Nine sliding shoes have to be kept on a pump's tilted plate while their pistons draw oil, and this part presses them down. Each shoe has a 23 mm flange whose top lies 3.5 mm above the plate, and a 15.5 mm neck above that. As the group turns at 2,600 rpm with the plate tilted by up to 17.5°, the necks run on an oval, 35 to 36.7 mm from the centre. A bronze ball of 21 mm radius, centred 9 mm above the plate, pushes towards the plate with 625 N and stays in line with the shaft while this part tilts. The case leaves a radius of about 66 mm, but two neighbours come closer. With the plate square to the shaft, the tip of the control piston, which sets the tilt, comes within 50.7 mm of the shaft's axis at the level of the flanges' tops. At full tilt the end of the barrel that holds the pistons, flat out to a radius of 47 mm, lies 14 mm from the ball's centre, on the side away from the plate, and a hub 44 mm across stands 7 mm out from it, towards the ball. Everything runs in oil. One is fitted to each of 8,000 pumps a year.

The flanges and the ball both rub on this part, so I turn it from 31CrMoV9, mill the holes, nitride it and grind the ball's seat.

The necks' oval decides the holes. I set them on a 35.85 mm radius, midway between 35 and 36.7, so a neck strays about 0.85 mm from its hole's centre. A 19.2 mm hole gives it 1.85 mm all round and still covers the flange by 1.9 mm on average. That leaves webs of 5.3 mm between the holes.

The plate is 3.5 mm thick and 98 mm across, with 3.5 mm of metal outside the holes. That alone would give the ball a short seat, so a 45 mm lip reaches 3 mm further towards the tilted plate and stops 0.5 mm short of it. The seat has a radius of 21.03 mm, for 0.03 mm of play. The rim clears the control piston by 1.6 mm at no tilt, and the barrel by 1.2 mm at full tilt, so the plate can grow little in width or thickness.

The part in OpenSCAD (millimetres):

```openscad
// Retainer. The origin is the ball's centre, 9 mm above the tilted plate; z points away from that plate.

$fn = 180;

PISTONS = 9;
PITCH_R = 35;
TILT = 17.5;
SLIPPER_H = 9;
SLIPPER_FLANGE = 3.5;
RETAINER_D = 98;
RETAINER_T = 3.5;
RETAINER_LIP = [45, 3];  // diameter, height
RETAINER_HOLE_D = 19.2;
RETAINER_PITCH_R = round(100 * PITCH_R * (1 + 1 / cos(TILT)) / 2) / 100;
SPHERE_R = 21;
SPHERE_PLAY = 0.03;
RETAINER_FACE = SLIPPER_FLANGE - SLIPPER_H;
eps = 0.01;

module retainer() {
    difference() {
        union() {
            translate([0, 0, RETAINER_FACE])
                cylinder(d = RETAINER_D, h = RETAINER_T);
            translate([0, 0, RETAINER_FACE - RETAINER_LIP[1]])
                cylinder(d = RETAINER_LIP[0], h = RETAINER_LIP[1] + eps);
        }
        sphere(r = SPHERE_R + SPHERE_PLAY);
        for (i = [0 : PISTONS - 1])
            rotate([0, 0, i * 360 / PISTONS])
                translate([RETAINER_PITCH_R, 0, RETAINER_FACE - eps])
                    cylinder(d = RETAINER_HOLE_D, h = RETAINER_T + 2 * eps);
    }
}

retainer();
```
